- This is the operator's side wall of a countertop meat grinder's case.
- Datum: x from the case's front, z from the counter.
- It closes a folded stainless hood 350 mm long. The hood's edge rises upright from z = 27.5 to 198, then leans inward 18° up to z = 320.
- A bottom plate closes the case from below at z = 26. Two feet, at x = 14 and 336 and 14 mm in from the wall's outer face, are held by M6 screws from below, about 120 N each.
- Rotary switch: axis at x = 312, z = 77, with four M4 screws on a 48 mm square.
- Rating plate: centre at x = 75, z = 91, with four 2.9 mm tapping screws 99 × 57 mm apart.
- Head lock: three level bosses pass through the leaning part at z = 255: 23 mm across at x = 48, and 11 mm at x = 22 and 74.
- Wiped with wet cloths. 3,000 a year.

The wall follows the hood's edge, so its profile is given: upright, then leaning 18°. I make it from one 1.5 mm sheet of 304, which stands wet cleaning and welds to a stainless hood. A 23 mm flange turned in at the bottom stiffens the lower edge and gives the feet something to hold. It has two 8.75 mm holes for pressed-in M6 nuts, because 1.5 mm of sheet is too thin to tap.

All holes are laser cut in the flat, and two press-brake bends of 2 mm inside radius finish the shape. The switch gets a 12 mm hole and four of 4.5 mm. The rating plate gets four of 2.3 mm, for tapping screws.

The lock's bosses run level through a leaning sheet, so a round hole looks lower from their direction. I cut 27 mm for the 23 mm boss and 14 mm for the 11 mm ones. The wall then touches none of them and carries no clamping load.

The part in CadQuery (millimetres):

```python
"""Near side."""

from math import cos, hypot, radians, sin, tan
import cadquery as cq

CASE_L, CASE_W, CASE_Z, CREASE_Z, TOP_Z, SLOPE = 350, 200, 26, 198, 320, 18
SHEET, BEND_R = 1.5, 2
FLANGE_W = 23  # turned in under each side
FOOT_INSET = 14
FEET = [(x, s * (CASE_W / 2 - FOOT_INSET)) for x in (FOOT_INSET, CASE_L - FOOT_INSET) for s in (-1, 1)]
RATING_L = 110
RATING_H = 68
RATING_AT = (75, 91)
RATING_HOLES = [(a * (RATING_L / 2 - 5.5), b * (RATING_H / 2 - 5.5)) for a in (-1, 1) for b in (-1, 1)]
CLEAR = {4: 4.5, 5: 5.5, 6: 6.6, 8: 9, 12: 12.5, 16: 16.5}
CLINCH_HOLE = 8.75
TAPPING_HOLE = 2.3
SWITCH_AT = (312, 77)
SWITCH_PITCH = 48
SWITCH_HOLE = 12
SWITCH_HOLES = [(a * SWITCH_PITCH / 2, b * SWITCH_PITCH / 2) for a in (-1, 1) for b in (-1, 1)]
AXIS_Z = 255
LOCK_X = 48
BLOCK_SCREW = 26
LEAN = tan(radians(SLOPE))
TOP_IN = TOP_Z - SHEET

SIDE_Y = CASE_W / 2 - SHEET / 2
SIDE_TOP = TOP_IN + SHEET / 2 * sin(radians(SLOPE))
SLOPE_FACE = cq.Plane(origin=(0, -SIDE_Y, CREASE_Z), xDir=(1, 0, 0), normal=(0, -1, LEAN))
LOCK_HOLES = [(LOCK_X - BLOCK_SCREW, 14), (LOCK_X, 27), (LOCK_X + BLOCK_SCREW, 14)]
LOCK_UP = (AXIS_Z - CREASE_Z) * hypot(1, LEAN)
SIDE_HOLES = [(SWITCH_AT, SWITCH_HOLE), *[((SWITCH_AT[0] + x, SWITCH_AT[1] + z), CLEAR[4]) for x, z in SWITCH_HOLES],
              *[((RATING_AT[0] + x, RATING_AT[1] + z), TAPPING_HOLE) for x, z in RATING_HOLES]]
HOOD_W = CASE_W - 2 * SHEET
HOOD_Z = CASE_Z + SHEET

# Sheet section as (y, z), with sharp bends
FLANGE_Y = FLANGE_W - CASE_W / 2
TOP_Y = -SIDE_Y + (SIDE_TOP - CREASE_Z) * LEAN
END_Y = SHEET / 2 * cos(radians(SLOPE))
END_Z = SHEET / 2 * sin(radians(SLOPE))
CREASE_SHIFT = SHEET / 2 * tan(radians(SLOPE / 2))
OUTER_BENDS = [(-CASE_W / 2, CASE_Z), (-CASE_W / 2, CREASE_Z + CREASE_SHIFT)]
INNER_BENDS = [(-HOOD_W / 2, CREASE_Z - CREASE_SHIFT), (-HOOD_W / 2, HOOD_Z)]

side = (
    cq.Workplane("YZ")
    .polyline([
        (FLANGE_Y, CASE_Z),
        *OUTER_BENDS,
        (TOP_Y - END_Y, SIDE_TOP + END_Z),
        (TOP_Y + END_Y, SIDE_TOP - END_Z),
        *INNER_BENDS,
        (FLANGE_Y, HOOD_Z),
    ])
    .close()
    .extrude(CASE_L)
)
for bends, radius in ((OUTER_BENDS, BEND_R + SHEET), (INNER_BENDS, BEND_R)):
    for y, z in bends:
        side = side.edges(cq.selectors.NearestToPointSelector((CASE_L / 2, y, z))).fillet(radius)

# Clinch holes for the feet
side = side.cut(
    cq.Workplane("XY", origin=(0, 0, CASE_Z))
    .pushPoints([(x, y) for x, y in FEET if y < 0])
    .circle(CLINCH_HOLE / 2)
    .extrude(SHEET)
)

# Switch and rating plate holes
for at, d in SIDE_HOLES:
    side = side.cut(
        cq.Workplane("XZ", origin=(0, -HOOD_W / 2, 0)).moveTo(*at).circle(d / 2).extrude(SHEET)
    )

# Lock holes, square to the slope
for x, d in LOCK_HOLES:
    side = side.cut(
        cq.Workplane(SLOPE_FACE).moveTo(x, LOCK_UP).circle(d / 2).extrude(SHEET, both=True)
    )

result = side
```
